Fine dust must stay out of a ball carriage, and oil must stay in. Design the wiper for its ends; each carriage has two, and 50,000 carriages are built a year. Datum: the cap's outer face, the rail's foot and centre plane.

- Rail: 9 x 6.5 mm with 0.3 mm chamfers. Its side grooves fit 2 mm balls centred 4.85 mm out and 4.5 mm up. At each groove's bottom is a slot 0.6 mm wide, with a round floor 3.3 mm out. Along the middle of its top are screw holes every 20 mm, with chamfered mouths 6.3 mm across.
- Drag: 0.5 N at most for each wiper.
- A 0.2 mm steel plate lies against the cap and is to be bonded in. Screw heads 2.5 mm across and 0.8 mm high clamp it, 5.5 mm out and 7.9 mm up.
- Cap: 19.6 mm wide, from 2.2 to 9.6 mm up. Its pips, 1.2 mm across and 0.5 mm high, stand 8 mm out and 5 mm up.
- An oiling needle enters on the centre line, 8.2 mm up.
- Transit plugs strike the outer face. Oil and grease, 0 to 60 °C.

NBR stands oil and grease, and I mould it straight onto the steel plate, which keeps it from shrinking.

The wiper is 1 mm thick, so plate and screw heads together end flush with its face. Heads sit in 2.6 mm pockets.

Low drag needs a lip that bends easily. A recess that reaches 0.5 mm from the rail frees a lip about 0.25 mm thick, which leans outward and closes on the rail with 0.07 mm of interference. It follows the top, sides and grooves. Over an open screw hole it cannot close, and dust lying there passes under it, so the holes must be capped flush once the rail is screwed down. Drag is estimated at under 0.4 N and still has to be tested.

The lip ends 0.1 mm behind the outer face, so a transit plug meets the face and not the lip.

A nib 0.3 mm thick screens each narrow slot with 0.05 mm of clearance. A shallow recess from the top edge guides the needle to the 1.2 mm oil hole in the plate. A hole of that size in the rubber too would stay open after oiling, and let dust in and oil out. So the 0.4 mm of rubber between recess and plate has only a 1 mm slit, which the needle parts and which closes behind it. A blade cuts it after moulding. Its two edges, 2 mm together, reach round a 0.6 mm needle without stretching.

The part in CadQuery (millimetres):

```python
"""End seal."""

from math import cos, radians, sqrt
import cadquery as cq

RAIL_W = 9
RAIL_H = 6.5
RAIL_CHAMFER = 0.3
BALL_D = 2  # drawn without play, which is set by picking balls in micrometre steps
RACE_Y, RACE_Z = 4.85, 4.5  # centre line of a loaded row
SLOT_W, SLOT_Y = 0.6, 3.6  # wire slot in the rail: width, and centre of its round floor
TURN_R = 1.65
LOOP_TILT = 12  # degrees; with TURN_R it only sets TURN_Y, within which the corners of the plate's opening lie
TURN_Y = RACE_Y + TURN_R * cos(radians(LOOP_TILT))
SCREW_Y, SCREW_Z = 5.5, 7.9
CAP_W = 19.6
CAP_TOP = 9.6
CAP_BOTTOM = 2.2
CAP_CHAMFER, CAP_FOOT_CHAMFER = 0.7, 0.3
CAP_GAP = 0.25  # to the rail
OIL_Z = 8.2
SEAL_T, SEAL_INSET = 1, 0.1
LIP_ROOM, LIP_FLOOR, LIP_END = 0.5, 0.5, 0.9  # the lip stands in a recess: its width, and the x of its floor and of the lip's tip
LIP_ROOT, LIP_TIP = 0.35, 0.15  # from the rail to the back of the lip
LIP_X, LIP_GRIP = 0.15, 0.07  # where the lip begins to lean in, and how far the rail bends it back
NIB_T, NIB_GAP = 0.3, 0.05
HEAD_POCKET_D = 2.6
PIN_Y, PILOT_Z = 8, 5
PIN_MARKS = ((PILOT_Z, 1.5), (7.4, 0.6))  # height and diameter of the pins that hold the core in the mould
PORT_W, PORT_DEPTH = 1.8, 0.4  # recess round the oil port
SLIT_L, SLIT_W = 1, 0.02  # the needle's slit, cut with a blade after moulding; it closes by itself, and has a width only in the drawing
CORE_T, CORE_GAP, CORE_CORNER = 0.2, 0.45, 0.2


def both_sides(y, z):
    return [(y, z), (-y, z)]


def rail_chamfer(gap):
    return RAIL_CHAMFER + gap * (2 - sqrt(2))


def rail_room(gap, x, length):
    """The rail's outline without its grooves, grown by gap."""
    return (
        cq.Workplane("YZ", origin=(x, 0, RAIL_H / 2))
        .rect(RAIL_W + 2 * gap, RAIL_H + 2 * gap)
        .extrude(length)
        .edges("|X")
        .chamfer(rail_chamfer(gap))
    )


def seal_blank(thickness):
    return (
        cq.Workplane("YZ", origin=(0, 0, (CAP_BOTTOM + CAP_TOP) / 2))
        .rect(CAP_W - 2 * SEAL_INSET, CAP_TOP - CAP_BOTTOM - 2 * SEAL_INSET)
        .extrude(thickness)
        .edges("|X").edges(">Z").chamfer(CAP_CHAMFER)
        .edges("|X").edges("<Z").chamfer(CAP_FOOT_CHAMFER)
        .edges("|X").fillet(CORE_CORNER)
    )


def lip_opening(x, gap):
    """The seal's opening, with a tongue in each groove of the rail."""
    side, top = RAIL_W / 2 + gap, RAIL_H + gap
    c = rail_chamfer(gap)
    r = BALL_D / 2 - gap
    h = sqrt(r**2 - (RACE_Y - side) ** 2)
    return (
        cq.Workplane("YZ", origin=(x, 0, 0))
        .moveTo(side - c, -gap)
        .lineTo(side, c - gap)
        .lineTo(side, RACE_Z - h)
        .threePointArc((RACE_Y - r, RACE_Z), (side, RACE_Z + h))
        .lineTo(side, top - c)
        .lineTo(side - c, top)
        .lineTo(c - side, top)
        .lineTo(-side, top - c)
        .lineTo(-side, RACE_Z + h)
        .threePointArc((r - RACE_Y, RACE_Z), (-side, RACE_Z - h))
        .lineTo(-side, c - gap)
        .lineTo(c - side, -gap)
        .close()
        .val()
    )


def make_seal_core():
    return (
        seal_blank(CORE_T)
        .cut(rail_room(CORE_GAP, 0, CORE_T))
        .edges("|X")
        .edges(cq.selectors.BoxSelector((-1, -TURN_Y, 0), (1, TURN_Y, CAP_TOP)))
        .fillet(CORE_CORNER)
    )


def lip_loft(*stations):
    """The seal's opening at each (x, gap)."""
    wires = [lip_opening(x, gap) for x, gap in stations]
    return cq.Workplane(obj=cq.Solid.makeLoft(wires, True))


def seal_throat():
    """The seal's opening, which narrows until the lip closes on the rail; a nib on each tongue screens the wire slot without touching it."""
    nib_w = SLOT_W - 2 * NIB_GAP
    nibs = (
        cq.Workplane("YZ", origin=(LIP_END, 0, 0))
        .pushPoints(both_sides((RACE_Y + SLOT_Y) / 2, RACE_Z))
        .slot2D(RACE_Y - SLOT_Y + nib_w, nib_w)
        .extrude(-NIB_T)
    )
    return lip_loft((0, CAP_GAP), (LIP_X, CAP_GAP), (LIP_END, -LIP_GRIP)).cut(nibs)


# a recess frees the lip, which leans outward and ends short of the face
recess = rail_room(LIP_ROOM, LIP_FLOOR, SEAL_T).cut(
    lip_loft((LIP_FLOOR, LIP_ROOT), (LIP_END, LIP_TIP))
)

holes = (
    cq.Workplane("YZ")
    .pushPoints(both_sides(SCREW_Y, SCREW_Z))
    .circle(HEAD_POCKET_D / 2)
    .extrude(SEAL_T)
)
for z, d in PIN_MARKS:
    holes = holes.union(
        cq.Workplane("YZ").pushPoints(both_sides(PIN_Y, z)).circle(d / 2).extrude(SEAL_T)
    )
holes = holes.union(
    cq.Workplane("YZ").center(0, OIL_Z).rect(SLIT_L, SLIT_W).extrude(SEAL_T)
)

port = (
    cq.Workplane("YZ", origin=(SEAL_T, 0, CAP_TOP))
    .slot2D(2 * (CAP_TOP - OIL_Z) + PORT_W, PORT_W, 90)
    .extrude(PORT_DEPTH, both=True)
)

result = (
    seal_blank(SEAL_T)
    .cut(recess)
    .cut(seal_throat())
    .cut(make_seal_core())
    .cut(holes)
    .cut(port)
)
```
